A robot pushes through brush behind an upright frame with wire mesh. This is the frame's top member. Sideways distances are from the vehicle's middle.
- Corner posts of 40 mm square tube stand 670 mm to each side. Their tops may be cut to suit.
- Two lighter uprights, 30 mm square, meet it from below at 210 mm to each side.
- The mesh's 3 mm wires are welded to its rear face.
- A camera's hood, 58 mm wide, is welded on top, 160 mm to the left.
- Branches press on it from the front with 2 kN. Count only the corner posts as support.
- The frame may be no wider than 1,400 mm.
- Rain and mud; 600 a year.

With 2 kN in the middle of 1,340 mm, the moment is 670 N m. Square tube of 40 x 40 x 2 takes it at 189 MPa, below S235's yield of 235. The next smaller size, 30 x 30 x 2, would reach 360 MPa and bend.

The square section also gives the mesh wires and the camera's hood flat faces to be welded on.

Both ends are mitred at 45 degrees to meet posts cut the same way. The corner then closes both tubes, so no plug is needed and no open end can scoop up mud or snag a branch. On the axis the rail is 1,340 mm long, and over the points 1,380 mm, inside the width allowed. There are no holes. Two saw cuts finish the part.

The part in FreeCAD (millimetres):

```python
"""Guard rail. X runs to the right from the left corner post's axis, 670 mm left of the vehicle's middle; Y is up, Z to the rear."""

import math
import FreeCAD as App
import Part
from FreeCAD import Vector


def tan(degrees):
    return math.tan(math.radians(degrees))


BODY_W = 1380
WALL = 2
GUARD = 40
GUARD_X = BODY_W / 2 - GUARD / 2
GUARD_RAIL = (GUARD, WALL, 2 * GUARD_X, -45, 45)


def rounded_bar(size, radius, first, last):
    """A square bar along X, centred on the axis, with its long edges rounded."""
    bar = Part.makeBox(last - first, size, size, Vector(first, -size / 2, -size / 2))
    return bar.makeFillet(radius, [e for e in bar.Edges if e.BoundBox.XLength > size])


def mitred(stock, size, first, last, start, end):
    """A length of stock along X, with its ends cut at those angles."""
    outline = Part.makePolygon([
        Vector(first - size * tan(start), -size, -size),
        Vector(last - size * tan(end), -size, -size),
        Vector(last + size * tan(end), size, -size),
        Vector(first + size * tan(start), size, -size),
        Vector(first - size * tan(start), -size, -size),
    ])
    return stock.common(Part.Face(outline).extrude(Vector(0, 0, 2 * size)))


size, wall, length, start, end = GUARD_RAIL

outer = rounded_bar(size, 1.5 * wall, -60, length + 60)
inner = rounded_bar(size - 2 * wall, 0.5 * wall, -60, length + 60)

result = mitred(outer.cut(inner), size, 0, length, start, end)
Part.show(result)
```
